- Job: the vessel of a bread maker that mills soaked rice, kneads and bakes. It holds at least 1.4 litres and lets the loaf slide out.
- Datum: upper face of the rim, on the vertical axis; x runs along the pan.
- Floor, inside: a round bearing housing, 76.2 mm across, its top 8.5 mm above the floor, with 1.6 mm for rubber beneath and around it. Its neck (35.4 mm) and three 8.4 mm posts at radius 26 mm, 120° apart with one at y = −26 mm, pass through the floor.
- Floor, outside: a ring of 69.4 mm inside diameter presses on it.
- Above the housing's top: a cutter turns at 10 to 14 mm, inside a 71 mm dome; a paddle of 46 mm radius sweeps from 19.5 to 58 mm.
- Handle: two feet, 54 mm wide, reach x = ±80.5 mm; 2 mm rivets at x = ±77.3, y = ±16 mm; 25 N upward each.
- Limits: 155 mm deep, 210 mm turning circle, 400 g.
- 180 °C in use; 50,000 a year.

The shell must be light, smooth and free of seams, so I draw it from 1.8 mm 3003 aluminium and coat the inside. It weighs about 325 g.

- **Well:** 79.4 mm inside, which is the housing plus 1.6 mm of rubber all round. At 25 mm deep, its edge lies 16.5 mm above the housing, so the cutter runs below the main floor.
- **Body:** 139.5 × 116.5 mm at the mouth. A mean section of about 13,800 mm² over 114 mm gives close to 1.6 litres.
- **Release:** walls open 1.3° toward the mouth, and the floor meets them in a 40° shoulder with large radii, which also helps the draw.
- **Ribs:** two dents, 2.5 mm deep, hold dough back and stay about 6 mm clear of the paddle.
- **Rim:** the flange widens only under the handle's feet.
- **Holes:** 39 mm and three of 8.5 mm, pierced after drawing so that they stay round.

The draw thins the corners below 1.8 mm; by how much must be measured.

CAD program (FreeCAD, mm):

```python
"""Pan, drawn upside down: z = 0 at the upper face of the rim, and z grows toward the floor."""

import FreeCAD as App
import Part
from FreeCAD import Vector
from math import cos, radians, sin, sqrt, tan

PAN_T = 1.8
PAN_L, PAN_W, PAN_R, PAN_DRAFT = 139.5, 116.5, 36, 1.3  # outside the wall, at the mouth
FLAT_H, FLAT_D, SHOULDER_SLOPE, SHOULDER_R, CREASE_R = 115.5, 105, 40, 16, 4
WELL_H, WELL_D, WELL_DRAFT, WELL_EDGE_R, WELL_ROOT_R = 140.5, 83, 1, 5.5, 3.6
RIM_L, RIM_W, RIM_R, RIM_ROOT_R = 150, 123.5, 38, 3
LEDGE_X, LEDGE_W, LEDGE_RUN, LEDGE_R = 80.5, 61, 15, 6  # the flange widens at 45 degrees under each foot of the handle
RIB_X, RIB_R, RIB_DEPTH, RIB_END, RIB_END_R, RIB_BLEND = -9.5, 21, 2.5, 32, 6, 3
MARK_Y, MARK_L, MARK_R, MARK_DEPTH = -47.7, 6.6, 2.2, 0.5
PAN_HOLE_D, POST_HOLE_D = 39, 8.5
SCREW_AT = 26
SCREW_ANGLE = 30
RIVET_HOLE_D = 2.1
RIVET_X = 77.3
RIVET_PITCH = 32

O = Vector(0, 0, 0)
X = Vector(1, 0, 0)
Z = Vector(0, 0, 1)


def slope(angle):
    return tan(radians(angle))


def rod(radius, length, end_radius, grow):
    """The tool that forms a dent: a rod about z = 0 with rounded ends, larger all round by grow."""
    r, h, e = radius + grow, length / 2 + grow, end_radius + grow
    k = e * (1 - sqrt(0.5))
    edges = [
        Part.Arc(Vector(r - e, 0, -h), Vector(r - k, 0, k - h), Vector(r, 0, e - h)).toShape(),
        Part.LineSegment(Vector(r, 0, e - h), Vector(r, 0, h - e)).toShape(),
        Part.Arc(Vector(r, 0, h - e), Vector(r - k, 0, h - k), Vector(r - e, 0, h)).toShape(),
    ]
    closing = [Vector(r - e, 0, h), Vector(r - e, 0, -h)]
    if end_radius < radius:
        closing[1:1] = [Vector(0, 0, h), Vector(0, 0, -h)]
    edges += Part.makePolygon(closing).Edges
    return Part.Face(Part.Wire(edges)).revolve(O, Z, 360)


def edges_on(body, tool):
    """The edges where a dent's tool has cut through the skin of body."""
    found = []
    for e in body.Edges:
        if isinstance(e.Curve, Part.Circle):
            continue
        middle = e.valueAt((e.FirstParameter + e.LastParameter) / 2)
        if Part.Vertex(middle).distToShape(tool)[0] < 0.01:
            found.append(e)
    return found


def top_edges(body):
    """The edges of the highest face of body."""
    return max(body.Faces, key=lambda f: f.CenterOfMass.z).Edges


def upright_edges(body):
    """The edges that run the full height of body."""
    return [e for e in body.Edges if e.BoundBox.ZLength > WELL_H]


def tapered_block(inset):
    """The drafted walls with their round corners, from the mouth up to WELL_H."""
    x, y, r = PAN_L / 2 - PAN_R, PAN_W / 2 - PAN_R, PAN_R - inset
    top_r = r - WELL_H * slope(PAN_DRAFT)
    across_x = Part.Face(Part.makePolygon([
        Vector(-x - r, -y, 0),
        Vector(x + r, -y, 0),
        Vector(x + top_r, -y, WELL_H),
        Vector(-x - top_r, -y, WELL_H),
        Vector(-x - r, -y, 0),
    ])).extrude(Vector(0, 2 * y, 0))
    across_y = Part.Face(Part.makePolygon([
        Vector(-x, -y - r, 0),
        Vector(-x, y + r, 0),
        Vector(-x, y + top_r, WELL_H),
        Vector(-x, -y - top_r, WELL_H),
        Vector(-x, -y - r, 0),
    ])).extrude(Vector(2 * x, 0, 0))
    quarter = Part.makeCone(r, top_r, WELL_H, O, Z, 90)
    corners = [
        quarter.rotated(O, Z, turn).translated(Vector(cx, cy, 0))
        for turn, cx, cy in ((0, x, y), (90, -x, y), (180, -x, -y), (270, x, -y))
    ]
    return across_x.multiFuse([across_y] + corners).removeSplitter()


def pan_form(inset):
    """All that the pan's skin encloses: inset is 0 for its outside and PAN_T for its inside."""
    flange, flat, well = PAN_T - inset, FLAT_H - inset, WELL_H - inset
    apex = FLAT_H + FLAT_D / 2 * slope(SHOULDER_SLOPE) - inset / cos(radians(SHOULDER_SLOPE))
    cone = Part.makeCone((apex + 1) / slope(SHOULDER_SLOPE), 0, apex + 1, Vector(0, 0, -1))
    above = Part.makeBox(2 * PAN_L, 2 * PAN_L, WELL_H, Vector(-PAN_L, -PAN_L, flat))
    form = tapered_block(inset).common(cone)
    shoulder = [e for e in form.Edges if all(FLAT_H / 2 < v.Z < FLAT_H for v in e.Vertexes)]
    form = form.makeFillet(SHOULDER_R - inset, shoulder).cut(above)
    form = form.makeFillet(CREASE_R - inset, top_edges(form))

    # ribs that hold the dough back
    rib = (
        rod(RIB_R, FLAT_H, RIB_END_R, inset)
        .rotated(O, Z, -90)
        .translated(Vector(0, 0, FLAT_H / 2))
        .rotated(O, X, -PAN_DRAFT)
        .translated(Vector(RIB_X, -PAN_W / 2 + RIB_END * slope(PAN_DRAFT) + RIB_DEPTH - RIB_R, RIB_END))
    )
    for turn in (0, 180):
        tool = rib.rotated(O, Z, turn)
        form = form.cut(tool)
        form = form.makeFillet(RIB_BLEND - inset, edges_on(form, tool))

    # blade well
    root = Vector(0, 0, flat)
    well_r = WELL_D / 2 - inset + (WELL_H - flat) * slope(WELL_DRAFT)
    form = form.fuse(
        Part.makeCone(well_r, well_r - (well - flat) * slope(WELL_DRAFT), well - flat, root)
    )
    form = form.makeFillet(WELL_EDGE_R - inset, top_edges(form))
    root_edge = min(form.Edges, key=lambda e: (e.CenterOfMass - root).Length)
    form = form.makeFillet(WELL_ROOT_R + inset, [root_edge])

    # index mark
    form = form.cut(
        rod(MARK_R, MARK_L, MARK_R, inset)
        .rotated(O, Z, 90)
        .rotated(O, X, 90)
        .translated(Vector(0, MARK_Y, FLAT_H + MARK_R - MARK_DEPTH))
    )

    # flange
    slab_l, slab_w = 2 * LEDGE_X + 40, RIM_W + 40
    form = form.fuse(
        Part.makeBox(slab_l, slab_w, 10, Vector(-slab_l / 2, -slab_w / 2, flange - 10))
    )
    rim_root = []
    for e in form.Edges:
        c = e.CenterOfMass
        if abs(c.x) < LEDGE_X and abs(c.y) < RIM_W / 2 and abs(c.z - flange) < 0.01:
            rim_root.append(e)
    return form.makeFillet(RIM_ROOT_R + inset, rim_root)


half = [
    (LEDGE_X - LEDGE_RUN, -LEDGE_W / 2 - LEDGE_RUN),
    (LEDGE_X, -LEDGE_W / 2),
    (LEDGE_X, LEDGE_W / 2),
    (LEDGE_X - LEDGE_RUN, LEDGE_W / 2 + LEDGE_RUN),
]
outline = half + [(-x, -y) for x, y in half] + half[:1]
ledge = Part.Face(Part.makePolygon([Vector(x, y, -1) for x, y in outline])).extrude(
    Vector(0, 0, WELL_H + 2)
)
rim = Part.makeBox(RIM_L, RIM_W, WELL_H + 2, Vector(-RIM_L / 2, -RIM_W / 2, -1))
rim = rim.makeFillet(RIM_R, upright_edges(rim)).fuse(ledge).removeSplitter()
rim = rim.makeFillet(
    LEDGE_R,
    [e for e in upright_edges(rim) if abs(e.CenterOfMass.x) > LEDGE_X - LEDGE_RUN],
)

holes = [Part.makeCylinder(PAN_HOLE_D / 2, WELL_H + 2, Vector(0, 0, -1))]
for turn in (0, 120, 240):
    angle = radians(SCREW_ANGLE + turn)
    at = Vector(SCREW_AT * cos(angle), SCREW_AT * sin(angle), -1)
    holes.append(Part.makeCylinder(POST_HOLE_D / 2, WELL_H + 2, at))
for x in (-RIVET_X, RIVET_X):
    for y in (-RIVET_PITCH / 2, RIVET_PITCH / 2):
        holes.append(Part.makeCylinder(RIVET_HOLE_D / 2, WELL_H + 2, Vector(x, y, -1)))

result = pan_form(0).cut(pan_form(PAN_T)).common(rim).cut(holes)
Part.show(result)
```
